A rear hood swings up by 70° on two hinge pieces, which you are to design. Datum is the hinge axis; the hood reaches backward from it. In mm.

The hinge pin is a shoulder screw, 10 in diameter with 10 of shoulder, in a chassis rail. A 5 thick cross bar along the hood's front edge, 18 to 23 behind the axis, carries the piece. The bar spans from 47 below the axis to 11 above, and may be slotted from its lower edge up to 17 below the axis.

A 400 N gas spring acts on an M6 shoulder screw 80 behind and 7 below the axis. An M6 screw with a 10 mm head stands in the rail 36 below the axis and must end the opening at 70°. A fixed panel lies 62 below the axis, and the hood's skin 14 above it.

80 a year, outdoors.

Hinge, stop and spring all lie in one plane, so one flat plate carries them: 8 mm S235, laser-cut and tapped. That leaves 2 mm of play on the 10 mm shoulder.

The plate has a 5.5 mm slot from its top edge down to 17 mm below the axis. It slides into the bar's own slot like two halved boards, which sets its place before welding. A 5 mm slot would have no play on the 5 mm bar, and rolled plate can be some 0.3 mm thicker and jam. The extra 0.5 mm is on the slot's rear side, so the piece is pushed back against the bar's front face and welded there.

An arc slot, 11 mm wide on a 36 mm radius, runs over the fixed screw's head. Its end meets the head at 70°, so no separate stop or strap is needed.

The lower front corner would sweep 72 mm from the axis and strike the panel at 62. Rounded to 40 mm, it sweeps under 56 mm. An arm reaches back to the M6 thread for the gas spring and stays 4 mm below the hood's skin. The hinge hole is 10.3 mm.

The model, in FreeCAD:

```python
"""Hood ear, drawn flat: x forward, y up. The origin is on the floor, 622 ahead of the hinge axis and 862 below it."""

import math

import FreeCAD as App
import Part
from FreeCAD import Vector

HOOD_Y = -640
BAR_T = 5
BAR_SLOT = 5.5  # the bar can be rolled 0.3 thicker; the extra lies behind it
EAR_T = 8
LAP_Z = 845
HINGE = (-622, 862)
HOOD_OPEN = 70
HOOD_STOP_R, HOOD_SLOT = 36, 11  # a screw's head in an arc of each ear ends the opening
STRUT_TOP = (-702, 855)


def outline(*points):
    """A polygon; a third number rounds that corner."""
    corners = [Vector(p[0], p[1], 0) for p in points]
    starts, ends, arcs = [], [], []
    for i, p in enumerate(corners):
        if len(points[i]) < 3:
            starts.append(p)
            ends.append(p)
            arcs.append(None)
            continue
        r = points[i][2]
        a = (corners[i - 1] - p).normalize()
        b = (corners[(i + 1) % len(corners)] - p).normalize()
        half = a.getAngle(b) / 2
        start = p + a * (r / math.tan(half))
        end = p + b * (r / math.tan(half))
        middle = p + (a + b).normalize() * (r / math.sin(half) - r)
        starts.append(start)
        ends.append(end)
        arcs.append(Part.Arc(start, middle, end).toShape())
    edges = []
    for i, arc in enumerate(arcs):
        edges.append(Part.LineSegment(ends[i - 1], starts[i]).toShape())
        if arc:
            edges.append(arc)
    return Part.Face(Part.Wire(edges))


def slot_arc(center, radius, start, size, width):
    """A round-ended slot along an arc; angles in degrees."""
    axis = Vector(0, 0, 1)
    c = Vector(center[0], center[1], 0)
    end = start + size

    def at(angle):
        a = math.radians(angle)
        return c + Vector(radius * math.cos(a), radius * math.sin(a), 0)

    return Part.Face(Part.Wire([
        Part.makeCircle(radius + width / 2, c, axis, start, end),
        Part.makeCircle(width / 2, at(end), axis, end, end + 180),
        Part.makeCircle(radius - width / 2, c, axis, start, end),
        Part.makeCircle(width / 2, at(start), axis, start + 180, start + 360),
    ]))


def hole(d, place):
    return Part.makeCylinder(d / 2, EAR_T + 2, Vector(place[0], place[1], -1))


(y, z), (u, v) = HINGE, STRUT_TOP
ear = outline((y + 15, z + 14, 12), (HOOD_Y, z + 12), (HOOD_Y, LAP_Z), (HOOD_Y - BAR_SLOT, LAP_Z), (HOOD_Y - BAR_SLOT, v + 17), (u - 18, v + 17, 16), (u - 18, v - 18, 16), (u + 28, v - 18, 20),
              (HOOD_Y - BAR_T, z - 51, 15), (y + 51, z - 51, 40), (y + 51, z + 2, 10)).extrude(Vector(0, 0, EAR_T))
slot = slot_arc(HINGE, HOOD_STOP_R, -93, HOOD_OPEN + 2.2, HOOD_SLOT)
slot.translate(Vector(0, 0, -1))
ear = ear.cut(slot.extrude(Vector(0, 0, EAR_T + 2)))
ear = ear.cut(hole(10.3, HINGE))
ear = ear.cut(hole(6, STRUT_TOP))

result = ear
Part.show(result)
```
